One gear drives both jaws of a small robot gripper, and 300 are needed a year. It sits on a drive disc 19.2 mm across, with four M3 threads on a 14 mm circle and a centre screw head 5.7 mm wide and 1.65 high; measured from the disc's face, a frame with a 20.2 mm hole ends at 4.0 mm, and two racks with 20° stub teeth of module 1.5 and 1.2 mm addendum run from 4.4 mm, on opposite sides, with their pitch lines 12 mm from the axis, and are closed in front from 12.1 mm, except at four tooth gaps in each, which face the gear when each jaw is 21 mm from closed. The gear turns 122° with at most 1 N m, which one rack may have to take alone, and it is put in from the front when the racks are already in place, with the jaws at that opening.

A pitch radius of 12 mm and module 1.5 give 16 teeth. With full-height rack teeth, anything under 17 would be undercut. With this stub addendum the limit is 2 x 0.8 / sin² 20° = 13.7, so the roots keep their thickness.

The teeth are 7.2 mm wide and end 0.5 mm short of the racks' closed front. If one tooth takes all 83 N at its tip, its root has about 29 MPa, with 0.4 mm fillets to ease the corner. PLA bears that, but not a stalled drive, so the 1 N m limit must hold.

I print it solid on its front face, so the layers follow the tooth form, and the smaller hub on top needs no support.

The hub is 4.4 mm long and passes through the frame's hole, with a recess for the centre screw. A 45° bevel on the rear of the teeth leads them into the racks. Four M3 x 14 screws run right through into the disc.

The model, in CadQuery:

```python
"""Pinion."""

import math
import cadquery as cq

GRIPPER_SERVO_X = 86
DISC_D, DISC_Z, DISC_CIRCLE = 19.2, 18.4, 14
M3_CLEAR = 3.2
M3_BORE = 6.2
LEAD_IN = 0.6
GROOVE_DEPTH = 1.8  # for the disc's centre screw
MODULE, PINION_TEETH, PRESSURE, BACKLASH = 1.5, 16, 20, 0.3
ADDENDUM, DEDENDUM, ROOT_R = 0.8 * MODULE, MODULE, 0.4  # stub teeth with rounded roots
PITCH_R = MODULE * PINION_TEETH / 2
PINION_X = (GRIPPER_SERVO_X + DISC_Z, 108.8, 116)  # hub, teeth, face


def polar(radius, degrees):
    return radius * math.cos(math.radians(degrees)), radius * math.sin(math.radians(degrees))


base_r = PITCH_R * math.cos(math.radians(PRESSURE))
involute = lambda r: math.degrees(math.sqrt(r * r - base_r * base_r) / base_r - math.acos(base_r / r))
half = lambda r: math.degrees((math.pi * MODULE - BACKLASH) / 4 / PITCH_R) + involute(PITCH_R) - involute(r)
root, tip, step = PITCH_R - DEDENDUM, PITCH_R + ADDENDUM, 360 / PINION_TEETH
hub = PINION_X[1] - PINION_X[0]

teeth = cq.Workplane("XY", origin=(0, 0, hub)).moveTo(*polar(root, -half(base_r)))
for a in (k * step for k in range(PINION_TEETH)):
    teeth = (
        teeth.lineTo(*polar(base_r, a - half(base_r)))
        .threePointArc(polar(PITCH_R, a - half(PITCH_R)), polar(tip, a - half(tip)))
        .lineTo(*polar(tip, a + half(tip)))
        .threePointArc(polar(PITCH_R, a + half(PITCH_R)), polar(base_r, a + half(base_r)))
        .lineTo(*polar(root, a + half(base_r)))
        .lineTo(*polar(root, a + step - half(base_r)))
    )
teeth = (
    teeth.close()
    .extrude(PINION_X[2] - PINION_X[1])
    .edges("|Z")
    .filter(lambda e: math.hypot(e.Center().x, e.Center().y) < root + ROOT_R)
    .fillet(ROOT_R)
)

# leads the teeth into the racks
lead_in = (
    cq.Workplane("XZ")
    .polyline([(tip - LEAD_IN, hub), (tip + LEAD_IN, hub), (tip + LEAD_IN, hub + 2 * LEAD_IN)])
    .close()
    .revolve(360, (0, 0), (0, 1))
)

pinion = (
    teeth.cut(lead_in)
    .union(cq.Workplane("XY").circle(DISC_D / 2).extrude(hub))
    .faces("<Z")
    .workplane(origin=(0, 0, 0))
    .hole(M3_BORE, GROOVE_DEPTH)
    .faces("<Z")
    .workplane(origin=(0, 0, 0))
    .polarArray(DISC_CIRCLE / 2, 0, 360, 4)
    .hole(M3_CLEAR)
)

result = pinion
```
